A short mast on a rover's deck holds an aerial inside and a beacon on top. This foot joins the mast to the deck and lets both leads through.

Datum: the deck's top face, on the mast's axis.

- Deck: a 12 mm hole through 8 mm plate, with three M3 threads on a 10.5 mm radius, one of them to the right.
- Mast: a tube, 14 mm outside and 10 mm inside, bonded on.
- Aerial: a 3 mm rod, bonded in, 2 mm ahead of the axis, starting at the datum and rising inside the tube.
- Beacon lead: in a 3 mm sleeve, 2.3 mm behind the axis, from below the deck's surface into the tube.
- A 20 N knock at the mast's tip, 109 mm up.
- Two a year, in sunlight and deep cold.

The knock gives 20 × 109 = 2180 N mm at the deck, and the foot has to pass that from tube to screws. I turn it from 6061 in one piece and anodise it black.

A spigot 9.8 mm across and 20 mm long fills the tube, giving a bond twice as long as the bore is wide. Two holes run through it side by side, 3.1 mm for the aerial and 3 mm for the sleeve, with 1.2 mm of metal between them. Even so, the spigot bends by only about 28 MPa.

The flange is 28 mm across and 4 mm thick. That is just wide enough for the M3 button heads, which clear the tube by 0.6 mm. Tipping over the flange's edge loads the worst screw with about 70 N. Below, an 11.9 mm pilot, 3 mm deep, centres the foot in the deck.

The model, in build123d:

```python
"""Mast base."""

import math
from collections import namedtuple
from build123d import *

def sin(angle):
    return math.sin(math.radians(angle))


def cos(angle):
    return math.cos(math.radians(angle))


def ring(radius, count, start=0, centre=(0, 0)):
    """Points on a bolt circle."""
    return [(centre[0] + radius * cos(start + 360 * k / count), centre[1] + radius * sin(start + 360 * k / count)) for k in range(count)]


UP = (0, 0, 1)
DOWN = (0, 0, -1)
CLEAR = {2: 2.4, 2.5: 2.9, 3: 3.4, 4: 4.5, 5: 5.5}
LEAD_IN = 0.5
LEAD_SLEEVE = (2, 3, 3.5)  # the beacon lead's sleeve: bore, outside; the third figure is not used here
MAST_BORE = 10
MAST_BASE_D = 28
MAST_BASE_H = 4
MAST_BOLTS_R = 10.5
MAST_SPIGOT = 20
MAST_PILOT = (12, 3)
AERIAL_X = -2
BEACON_LEAD_X = 2.3
AERIAL_D = 3
Drilled = namedtuple("Drilled", "at along d depth tap tap_depth countersink ream blind", defaults=(0, 0, 0, 0, False))


def plain(d, at, along, depth, blind=False):
    return Drilled(at, along, d, depth, blind=blind)


def clear(thread, at, along, depth):
    return Drilled(at, along, CLEAR[thread], depth)


def drill(holes):
    """Cuts a table of holes into the part that is being built."""
    tools = []
    for hole in holes:
        mouth = hole.tap or hole.d
        side = [(hole.countersink / 2, 0), (mouth / 2, (hole.countersink - mouth) / 2)] if hole.countersink else [(mouth / 2, 0)]
        if hole.tap and hole.tap_depth < hole.depth:
            side += [(hole.tap / 2, hole.tap_depth), (hole.d / 2, hole.tap_depth), (hole.d / 2, hole.depth)]
        else:
            side += [(mouth / 2, hole.depth)]
        section = Face(Wire.make_polygon([(r, 0, z) for r, z in [(0, 0), *side, (0, hole.depth)]]))
        tools.append(Plane(hole.at, z_dir=hole.along).location * Solid.revolve(section, 360, Axis.Z))
    add(tools, mode=Mode.SUBTRACT)


def profile(*corners):
    """A turned contour as (radius, z), from corners (diameter, z) or (diameter, z, chamfer) in order of rising z. A chamfer on an end opens toward the other contour."""
    points = [(c[0] / 2, c[1]) for c in corners]
    out = []
    for k, corner in enumerate(corners):
        r, z = points[k]
        size = corner[2] if len(corner) > 2 else 0
        if not size:
            out.append((r, z))
        elif k == 0:
            out += [(r - size, z), (r, z + abs(size))]
        elif k == len(corners) - 1:
            out += [(r, z - abs(size)), (r - size, z)]
        else:
            out += [(r + size * (p[0] - r) / math.dist(p, (r, z)), z + size * (p[1] - z) / math.dist(p, (r, z))) for p in (points[k - 1], points[k + 1])]
    return out


def half_section(outside, bore=None):
    """The sketch that a turned piece is revolved from."""
    bore = bore or [(0, outside[0][1]), (0, outside[-1][1])]
    with BuildSketch(Plane.XZ) as section:
        Polygon(*outside, *bore[::-1], align=None)
    return section.sketch


MAST_BOLTS = ring(MAST_BOLTS_R, 3, 90)
MAST_BASE_TOP = MAST_BASE_H + MAST_SPIGOT
MAST_BASE_OUTSIDE = profile((MAST_PILOT[0] - 0.1, -MAST_PILOT[1], LEAD_IN), (MAST_PILOT[0] - 0.1, 0), (MAST_BASE_D, 0), (MAST_BASE_D, MAST_BASE_H, LEAD_IN), (MAST_BORE - 0.2, MAST_BASE_H),
                            (MAST_BORE - 0.2, MAST_BASE_TOP, LEAD_IN))
MAST_BASE_HOLES = ([plain(d, (x, 0, z), way, (MAST_BASE_TOP + MAST_PILOT[1]) / 2) for x, d in ((AERIAL_X, AERIAL_D + 0.1), (BEACON_LEAD_X, LEAD_SLEEVE[1])) for z, way in ((MAST_BASE_TOP, DOWN), (-MAST_PILOT[1], UP))]
                   + [clear(3, (x, y, 0), UP, MAST_BASE_H) for x, y in MAST_BOLTS])

with BuildPart() as base:
    revolve(half_section(MAST_BASE_OUTSIDE), Axis.Z)
    drill(MAST_BASE_HOLES)

result = base.part
```
